Two side brushes of a floor robot must turn opposite ways from one shaft. This part takes its turn from a gear on that shaft and passes it on to one brush by a belt.

Interfaces, with heights from the gearbox's top face:
- Mating gear: acetal, 26 teeth, module 0.5, from 0.2 to 3.2 mm, at 13 mm centres, 375 rpm. This part turns at the same speed.
- Bearing: a fixed post, 4.8 mm at its foot, tapering by 0.6 degrees a side, 7.7 high, with a 6 mm washer on top.
- Belt: round, 1.5 mm, its middle at 5.7 mm. It drives a brush pulley of 24 mm pitch diameter at about 150 rpm, with 4 mN m.
- The mating shaft carries a pulley of 10.7 mm outside diameter at the belt's height. The belt must pass down between the two.

Greased; household dust. 200,000 a year.

Equal speed at 13 mm centres fixes the gear: 26 teeth of module 0.5, here 3 mm wide. For 150 rpm at the brush the pulley should be about 24 x 150/375 = 9.6 mm; I take 9.5. The brush's 4 mN m is then only 1.6 here, or 0.25 N at the teeth, so wear matters more than strength. Nylon runs well against the acetal mate.

Gear and pulley are one moulding. The pulley's rim stands only 0.6 mm beyond the belt's middle line, which leaves 2.3 mm to the neighbouring pulley for a 1.5 mm belt. The groove is round, a little wider than the belt.

The bore is 5 mm at the foot and tapers like the post, so the play stays at 0.2 mm from end to end and the core still draws. The part is 7.3 mm high, which leaves it free under the washer. Two slides form the groove.

The model, in FreeCAD:

```python
"""Idler gear, about its post's axis; the gearbox's top face is at z = 37.5."""

import math
import FreeCAD as App
import Part
from FreeCAD import Vector

SLIM = 0.6  # draft on posts, ribs and bores
MODULE, BACKLASH = 0.5, 0.12
TAKEOFF_TEETH = 26
TAKEOFF_Z, TAKEOFF_W, IDLER_POST_D = 37.7, 3, 4.8
BELT_D = 1.5
BELT_Z = 43.2
TAKEOFF_PULLEY_D = 9.5
PULLEY_W = 3.6
PULLEY_LIP = 0.6  # beyond the cord's middle: the belts pass down through 2.3 between the two small pulleys


def polar(r, angle, about=(0, 0)):
    return about[0] + r * math.cos(math.radians(angle)), about[1] + r * math.sin(math.radians(angle))


def lean(height, draft):
    return height * math.tan(math.radians(draft))


def flank(teeth, module):
    """Radius and half angle of a 20 degree involute tooth, from its root to its tip."""
    pitch, pressure = module * teeth / 2, math.radians(20)
    base, root, tip = pitch * math.cos(pressure), pitch - 1.25 * module, pitch + module
    involute = lambda a: math.tan(a) - a
    half = lambda r: (math.pi * module - BACKLASH) / 4 / pitch + involute(pressure) - involute(math.acos(base / max(r, base)))
    start = max(base, root)
    return [(r, math.degrees(half(r))) for r in (root, start, (start + tip) / 2, tip)]


def gear_outline(teeth, z):
    points = flank(teeth, MODULE)
    root, root_angle = points[0]
    pitch_angle = 360 / teeth
    edges = []
    for i in range(teeth):
        turn = i * pitch_angle
        right, left = ([Vector(*polar(r, turn + side * a), z) for r, a in points] for side in (-1, 1))
        gap_middle = Vector(*polar(root, turn + pitch_angle / 2), z)
        gap_end = Vector(*polar(root, turn + pitch_angle - root_angle), z)
        edges += [
            Part.LineSegment(right[0], right[1]).toShape(),
            Part.Arc(right[1], right[2], right[3]).toShape(),
            Part.LineSegment(right[3], left[3]).toShape(),
            Part.Arc(left[3], left[2], left[1]).toShape(),
            Part.LineSegment(left[1], left[0]).toShape(),
            Part.Arc(left[0], gap_middle, gap_end).toShape(),
        ]
    return Part.Face(Part.Wire(edges))


def pulley_rim(pitch_d):
    """A rim with a round groove for the belt."""
    r, half = pitch_d / 2, PULLEY_W / 2
    edge, groove = r + PULLEY_LIP, 0.55 * BELT_D
    centre = (r - BELT_D / 2 + groove, BELT_Z)
    top, middle, bottom = (Vector(x, 0, z) for x, z in (polar(groove, a, centre) for a in (100, 180, 260)))
    sides = Part.makePolygon([
        bottom,
        Vector(edge, 0, BELT_Z - 0.9),
        Vector(edge, 0, BELT_Z - half),
        Vector(0, 0, BELT_Z - half),
        Vector(0, 0, BELT_Z + half),
        Vector(edge, 0, BELT_Z + half),
        Vector(edge, 0, BELT_Z + 0.9),
        top,
    ])
    section = Part.Face(Part.Wire([Part.Arc(top, middle, bottom).toShape()] + sides.Edges))
    return section.revolve(Vector(0, 0, 0), Vector(0, 0, 1), 360)


def takeoff_blank():
    teeth = gear_outline(TAKEOFF_TEETH, TAKEOFF_Z).extrude(Vector(0, 0, TAKEOFF_W))
    neck_z = TAKEOFF_Z + TAKEOFF_W
    neck = Part.makeCylinder((TAKEOFF_PULLEY_D - BELT_D) / 2, BELT_Z - PULLEY_W / 2 - neck_z, Vector(0, 0, neck_z))
    return teeth.fuse(neck).fuse(pulley_rim(TAKEOFF_PULLEY_D)).removeSplitter()


bore_r = (IDLER_POST_D + 0.2) / 2
bore_h = BELT_Z + PULLEY_W / 2 - TAKEOFF_Z
bore = Part.makeCone(bore_r, bore_r - lean(bore_h, SLIM), bore_h, Vector(0, 0, TAKEOFF_Z))
gear = takeoff_blank().cut(bore)

result = gear
Part.show(result)
```
